- Spaces two rows of 5 mm balls between the middle and inner rails of a slide, and keeps them in place when the inner rail is taken out.
- Ball centres: y = ±12 from the centre line, z = 7.5 from the back of the slide. The middle rail's races hold the balls from outside.
- Along the slide there is 351.5 mm between end stops, and the cage travels 126 mm of it.
- Below it: the middle rail's web at z = 3.0, with a central ridge up to 4.5, about 17.5 mm wide at its foot. Above it: the inner rail's web at 11.5. The inner rail is 21 mm high and runs between the two rows.
- Fully out, the slide carries 150 N across its height, 136 mm ahead of the cage's middle.
- Greased, indoors. 100,000 a year.

The end stops leave 225.5 mm, and I use 225: the longer the row, the lower the load on its end balls. Eighteen balls a side at 12.5 mm pitch put about 37 N on the worst one.

The cage itself carries almost nothing, so it is 0.4 mm DC01 from a progressive die, zinc-plated. It is a channel 22.5 mm wide, whose flanges pass the inner rail with about 0.3 mm a side. Its web is stepped to follow the ridge 0.3 mm above the middle rail.

The pockets are 4.8 mm, smaller than the balls. A ball pokes through towards the inner rail but can't fall through when that rail is gone, and the outer race shuts it in from behind.

Notches 2.5 mm wide separate the pockets along the top edge, and the web has six 6 mm holes.

The part in CadQuery (millimetres):

```python
"""Ball cage."""

from math import cos, radians, sin
import cadquery as cq

BALL_D, BALL_Z = 5, 7.5
MIDDLE_T = 1
MIDDLE_Z = 2
RIDGE_H = 1.5
RIDGE_SLOPE = 45
RIDGE_TOP = MIDDLE_Z + RIDGE_H + MIDDLE_T
CAGE_BALLS, CAGE_PITCH, CAGE_NOTCH_W, CAGE_NOTCH_L = 18, 12.5, 2.5, 5.5
CAGE_L, CAGE_W, CAGE_TOP = CAGE_BALLS * CAGE_PITCH, 22.5, 11
CAGE_T, CAGE_BEND_R, CAGE_RIDGE_W, CAGE_Z = 0.4, 0.4, 14, RIDGE_TOP + 0.3
CAGE_POCKET_D = BALL_D - 0.2  # keeps the balls in when the inner rail is out
CAGE_HOLES, CAGE_HOLE_PITCH, CAGE_HOLE_D = 6, 37, 6


def sind(angle):
    return sin(radians(angle))


def cosd(angle):
    return cos(radians(angle))


def joggle(t, r):
    """The step beside the ridge: the flat between its two bends, and the width that it takes."""
    slope = (RIDGE_H - (2 * r + t) * (1 - cosd(RIDGE_SLOPE))) / sind(RIDGE_SLOPE)
    return slope, (2 * r + t) * sind(RIDGE_SLOPE) + slope * cosd(RIDGE_SLOPE)


def cage_section():
    slope, run = joggle(CAGE_T, CAGE_BEND_R)
    web = (CAGE_W - CAGE_RIDGE_W) / 2 - run - CAGE_BEND_R - CAGE_T
    flange = CAGE_TOP - (CAGE_Z - RIDGE_H + CAGE_T + CAGE_BEND_R)
    return [(CAGE_RIDGE_W / 2, -RIDGE_SLOPE, CAGE_BEND_R), (slope, RIDGE_SLOPE, CAGE_BEND_R),
            (web, 90, CAGE_BEND_R), (flange, 0, 0)]


def bend(at, heading, radius, angle):
    """The point reached by an arc that leaves at the heading and turns by the angle."""
    side = radius if angle > 0 else -radius
    return (at[0] + side * (sind(heading + angle) - sind(heading)),
            at[1] + side * (cosd(heading) - cosd(heading + angle)))


def strip_outline(path, t, z):
    """The cut face of a strip of thickness t that starts level with its underside at z."""
    outline = cq.Sketch()
    ends = []
    for lift in (0, t):
        at, heading = (0, z + lift), 0
        for flat, angle, r in path:
            if flat:
                end = (at[0] + flat * cosd(heading), at[1] + flat * sind(heading))
                outline = outline.segment(at, end)
                at = end
            if angle:
                radius = r + (t - lift if angle > 0 else lift)
                middle = bend(at, heading, radius, angle / 2)
                end = bend(at, heading, radius, angle)
                outline = outline.arc(at, middle, end)
                at = end
                heading += angle
        ends.append(at)
    return outline.segment(*ends).segment((0, z), (0, z + t)).assemble()


def channel(path, t, z, start, end):
    """A symmetric section, from x = start to end."""
    return (
        cq.Workplane("YZ", origin=(start, 0, 0))
        .placeSketch(strip_outline(path, t, z))
        .extrude(end - start)
        .mirror("XZ", union=True)
    )


pockets = (
    cq.Workplane("XZ", origin=(CAGE_L / 2, 0, BALL_Z))
    .rarray(CAGE_PITCH, 1, CAGE_BALLS, 1)
    .circle(CAGE_POCKET_D / 2)
    .extrude(CAGE_W, both=True)
)
notches = (
    cq.Workplane("XZ", origin=(CAGE_L / 2, 0, CAGE_TOP))
    .rarray(CAGE_PITCH, 1, CAGE_BALLS - 1, 1)
    .slot2D(2 * CAGE_NOTCH_L, CAGE_NOTCH_W, 90)
    .extrude(CAGE_W, both=True)
)
holes = (
    cq.Workplane("XY", origin=(CAGE_L / 2, 0, 0))
    .rarray(CAGE_HOLE_PITCH, 1, CAGE_HOLES, 1)
    .circle(CAGE_HOLE_D / 2)
    .extrude(CAGE_TOP)
)

cage = (
    channel(cage_section(), CAGE_T, CAGE_Z, 0, CAGE_L)
    .cut(pockets)
    .cut(notches)
    .cut(holes)
)

result = cage
```
